Design the plug that closes the rear end of an air cylinder's bore. Pressure is 7 bar in work and 10.5 at proof, which puts 515 N on it.

All depths are from the body's rear face. A retaining ring holds the plug; the ring's inner side is at 3.4. The seat is 26 H9 to a depth of 4.9, then a 30° lead-in narrows from 25.9 to the 25 H8 bore at 5.7. A 22 x 1.5 O-ring seals in the bore itself. An air drilling begins at 9.25 and has to stay open.

The piston's heel, 17 mm across, comes as near as 8.2 to the rear face. Behind that it can overrun by up to 2 mm when the outer stop pad is squeezed, and it must not strike. The air is dry, the hall may be damp, -10 to 60 °C. Each cylinder takes two, so 10,000 a year.

The heel and the air drilling leave little length: the plug's full diameter has to stop before 9.25, yet the heel reaches in to 8.2. So the inner face is recessed, 19 mm across and 3.5 deep. The plug is 5.7 long and ends at 9.1, and the recess floor lies at 5.6, which gives the heel 2.6 mm against an overrun of 2.

That leaves a 2.2 mm floor. At proof pressure it bends at about 1.24 x 1.05 x (9.5 / 2.2)² = 24 MPa, little for steel. Free-cutting steel turns quickly from bar, and nickel plating keeps rust off.

The flange is 25.9 x 1.2 with a 30° cone that meets the bore's lead-in after 0.3 mm of end play. Pushed in that far, the plug still leaves the heel 2.3 mm. Its end then lies at 9.4, 0.15 mm past the edge of the air drilling, but its full diameter ends at 9.0, where the chamfer begins, so the drilling stays open. The spigot is 24.94 mm. Its O-ring groove is 22.7 mm at the bottom and 2.1 wide, so the 1.5 mm cord is squeezed into 1.15 mm. The groove starts at a depth of 6.0, past the lead-in, where the bore is fully round and to size.

The part in FreeCAD (millimetres):

```python
"""Head cover."""

import math
import FreeCAD as App
import Part
from FreeCAD import Vector

BORE = 25
LEAD_IN = 0.4  # at seats and spigots
EDGE_BREAK = 0.2
RAMP_ANGLE = 30  # to the axis, of the stop cone and of the bore's lead-in that it meets
SEAT_D = 26
FLANGE_D, FLANGE_L = SEAT_D - 0.1, 1.2  # the cone behind it stops on the bore's lead-in, which opens to the same size
ORING_GROOVE_Z, ORING_GROOVE_D, ORING_GROOVE_W = 2.6, 22.7, 2.1
HEAD_COVER_D, HEAD_COVER_L = BORE - 0.06, 5.7
RECESS_D, RECESS_DEPTH = 19, 3.5  # the piston's heel stays at least 2.3 off its floor, end play included, more than the 2 that it can overrun


def ramp(large_d, small_d):
    """The length of a cone at that angle between two diameters."""
    return (large_d - small_d) / 2 / math.tan(math.radians(RAMP_ANGLE))


def groove(z, width, inner_d, outer_d):
    """The room of a ring groove about the z axis, from z upward."""
    room = Part.makeCylinder(outer_d / 2, width, Vector(0, 0, z))
    return room.cut(Part.makeCylinder(inner_d / 2, width, Vector(0, 0, z)))


def rim(shape, z, d):
    """The round edge of that diameter at that height."""
    return [e for e in shape.Edges if isinstance(e.Curve, Part.Circle) and abs(e.Curve.Center.z - z) < 1e-4 and abs(2 * e.Curve.Radius - d) < 1e-4]


def cover_blank(d, length):
    """Flange, stop cone, and a spigot with the O-ring's groove; z = 0 is the outer face, and z runs into the bore."""
    cone_l = ramp(FLANGE_D, d)
    spigot_z = FLANGE_L + cone_l
    flange = Part.makeCylinder(FLANGE_D / 2, FLANGE_L)
    cone = Part.makeCone(FLANGE_D / 2, d / 2, cone_l, Vector(0, 0, FLANGE_L))
    spigot = Part.makeCylinder(d / 2, length - spigot_z, Vector(0, 0, spigot_z))
    cover = flange.multiFuse([cone, spigot]).removeSplitter()
    cover = cover.cut(groove(ORING_GROOVE_Z, ORING_GROOVE_W, ORING_GROOVE_D, SEAT_D))
    return cover.makeChamfer(EDGE_BREAK, rim(cover, 0, FLANGE_D))


cover = cover_blank(HEAD_COVER_D, HEAD_COVER_L)
cover = cover.cut(Part.makeCylinder(RECESS_D / 2, RECESS_DEPTH, Vector(0, 0, HEAD_COVER_L - RECESS_DEPTH)))
cover = cover.makeChamfer(LEAD_IN, rim(cover, HEAD_COVER_L, HEAD_COVER_D))

result = cover
Part.show(result)
```
